Above the power parts of a survey boat, this part carries the router and control board, 150 a year, and goes in through a hatch opening of 230 by 276 mm. With x fore and aft and y sideways from its centre, it rests on four M3 posts at x ±37, y ±88; the router has a flat base of 80 by 96 mm centred on y 66, over two of those posts, with M3 ears at y 13 and 119, and the board stands on six M3 spacers at x ±37, y −117, −62 and −7. The load is about 0.5 kg, 15 N at 3 g, in a closed bay that may be damp.

The router's base covers two of the posts, so nothing may stand proud there. The post holes are countersunk for flush M3 screws, all four alike.

The shelf is a flat plate of aluminium 5052, laser-cut. For 15 N, 3 mm is more than strength asks; it gives the M3 threads six turns, so router and spacers screw straight in and no nuts can fall among the power parts.

At 88 × 252 it keeps 7 mm or more from hole centres to the edges and passes the hatch with its long side across the boat. Two windows of 56 × 80, one under the router and one under the board, take out about 70 g of 180. They leave a rim under the router's base and a bar 48 mm wide across the middle, which holds the router's inner ear.

The model, in build123d:

```python
"""Electronics shelf."""

import math
from build123d import *

SHEET = 3
CLEAR = {3: 3.4, 4: 4.5, 5: 5.5, 6: 6.6, 12: 12.5, 16: 16.5}
SINK = {3: 6.9, 4: 9.2, 5: 11.4}  # ISO 10642 heads
DECKBOARD_X = 126
DECKBOARD_L = 88
DECKBOARD_W = 252
SHELF_POSTS = [(DECKBOARD_X + a * 37, b * 88) for a in (-1, 1) for b in (-1, 1)]
ROUTER = (DECKBOARD_X, 66, 96, 80, 28, 106, 90)
BOARD_X = DECKBOARD_X
BOARD_Y = -62
BOARD_HOLES = [(a * 37, y) for a in (-1, 1) for y in (-55, 0, 55)]
SHELF_WINDOW = (56, 80, 10)


def ring_of(count, radius, start=0):
    return [(radius * math.cos(a), radius * math.sin(a)) for a in (math.radians(start + 360 * k / count) for k in range(count))]


def ears(unit):
    x, y, *_, pitch, turn = unit
    return [(x + a, y + b) for a, b in ring_of(2, pitch / 2, turn)]


def half_section(points):
    """The area between the z axis and a contour of (r, z); a third number is the radius of the arc that ends there."""
    points = [(0, points[0][1])] * (points[0][0] > 0) + list(points) + [(0, points[-1][1])] * (points[-1][0] > 0)
    with BuildSketch(Plane.XZ) as section:
        with BuildLine():
            for a, b in zip(points, points[1:] + [points[0][:2]]):
                RadiusArc(a[:2], b[:2], b[2]) if len(b) > 2 else Line(a[:2], b)
        make_face()
    return section.sketch


def bore(at, along, d, depth, thread=None, sink=None):
    """A drilled hole as a tool body, with its point; thread is (size, depth), sink the countersink's diameter."""
    mouth = [((thread[0] if thread else d) / 2, -3)] if not sink else [(sink / 2, -3), (sink / 2, 0), (d / 2, (sink - d) / 2)]
    tapped = [(thread[0] / 2, thread[1]), (d / 2, thread[1])] if thread else []
    with BuildPart(mode=Mode.PRIVATE) as tool:
        revolve(half_section([*mouth, *tapped, (d / 2, depth), (0, depth + 0.3 * d)]), Axis.Z)
    return Plane(at, z_dir=along).location * tool.part


def flat(shape, thickness, holes=()):
    """A plate from a sketch; holes are (places, diameter), tapped ones at the thread's size."""
    with BuildPart() as plate:
        with BuildSketch():
            add(shape)
            for places, d in holes:
                with Locations(*places):
                    Circle(d / 2, mode=Mode.SUBTRACT)
        extrude(amount=thickness, dir=(0, 0, 1))
    return plate.part


def from_middle(places, x):
    return [(a - x, b) for a, b in places]


BOARD_POSTS = [(BOARD_X + x, BOARD_Y + y) for x, y in BOARD_HOLES]

with BuildSketch() as plate:
    RectangleRounded(DECKBOARD_L, DECKBOARD_W, 6)
    with Locations((0, ROUTER[1]), (0, BOARD_Y)):
        RectangleRounded(*SHELF_WINDOW, mode=Mode.SUBTRACT)
with BuildPart() as shelf:
    add(flat(plate.sketch, SHEET, [(from_middle(ears(ROUTER) + BOARD_POSTS, DECKBOARD_X), 3)]))
    for x, y in from_middle(SHELF_POSTS, DECKBOARD_X):
        add(bore((x, y, SHEET), (0, 0, -1), CLEAR[3], SHEET + 1, sink=SINK[3]), mode=Mode.SUBTRACT)

result = shelf.part
```
